Vibration would turn a model engine's mixture needle, so something must press on its knurled thimble and hold the setting, yet let fingers turn it. Distances are from the face of the intake's boss, outwards; millimetres.

- A 4 mm threaded bar stands out of the boss. This part goes over it, against the boss, under a lock washer (7.6 diameter, 0.9 thick) and a 3 thick nut.
- Thimble: 7.6 diameter, on the same axis. Its mouth, towards the boss, has a 1.3 x 45° lead-in, which starts at 5 diameter. Its knurl spans 7.2 to 16.9 with the needle shut, and moves out by 2 when it is wide open.
- Side force on the knurl: 4 to 7 N throughout.
- The thimble is screwed on after this part is clamped.
- Fuel, oil and engine vibration.
- 20,000 a year.

One leaf can be washer and spring together. I blank it from 0.4 mm hard spring steel strip, form it on a multi-slide and blacken it.

An 8 mm ring with a 4.1 mm hole is clamped under the nut. A 4 mm wide foot runs out past the lock washer, then bends through 100° at a 1.6 mm inside radius, four times the thickness, so that the hard strip does not crack.

The arm is 10.8 mm long and leans inwards, so only its tip touches the thimble, 12.9 mm from the boss. That point stays on the knurl over the whole travel.

The leaf is formed 5° further in than it sits, which gives about 5.5 N. With a lever of 12.7 mm the bending stress at the foot is 5.5 × 12.7 / 0.107 = 653 MPa, well within hard spring steel.

The model, in CadQuery:

```python
"""Needle spring."""

import math
import cadquery as cq

SPRAYBAR_HOLE = 4.1
THIMBLE_D = 7.6
LEAF_T, LEAF_W, LEAF_RING_D, LEAF_FOOT, LEAF_R, LEAF_BEND = 0.4, 4, 8, 4.1, 1.6, 100


def leaf_arm():
    """The leaf's straight length, from its bend to where it bears on the thimble."""
    bend = math.radians(LEAF_BEND)
    return (THIMBLE_D / 2 - LEAF_FOOT - LEAF_R * math.sin(bend)) / math.cos(bend)


def bend_point(radius, angle, along=0):
    """A point of the bend in XZ, carried on along the tangent there."""
    a = math.radians(angle)
    return (
        LEAF_FOOT + radius * math.sin(a) + along * math.cos(a),
        LEAF_T + LEAF_R - radius * math.cos(a) + along * math.sin(a),
    )


outer_r = LEAF_R + LEAF_T

# foot, bend and arm, drawn from the side
strip = (
    cq.Workplane("XZ")
    .moveTo(0, 0)
    .lineTo(LEAF_FOOT, 0)
    .threePointArc(bend_point(outer_r, LEAF_BEND / 2), bend_point(outer_r, LEAF_BEND))
    .lineTo(*bend_point(outer_r, LEAF_BEND, leaf_arm()))
    .lineTo(*bend_point(LEAF_R, LEAF_BEND, leaf_arm()))
    .lineTo(*bend_point(LEAF_R, LEAF_BEND))
    .threePointArc(bend_point(LEAF_R, LEAF_BEND / 2), (LEAF_FOOT, LEAF_T))
    .lineTo(0, LEAF_T)
    .close()
    .extrude(LEAF_W / 2, both=True)
)

leaf = (
    cq.Workplane("XY")
    .circle(LEAF_RING_D / 2)
    .extrude(LEAF_T)
    .union(strip)
    .cut(cq.Workplane("XY").circle(SPRAYBAR_HOLE / 2).extrude(LEAF_T))
)

result = leaf
```
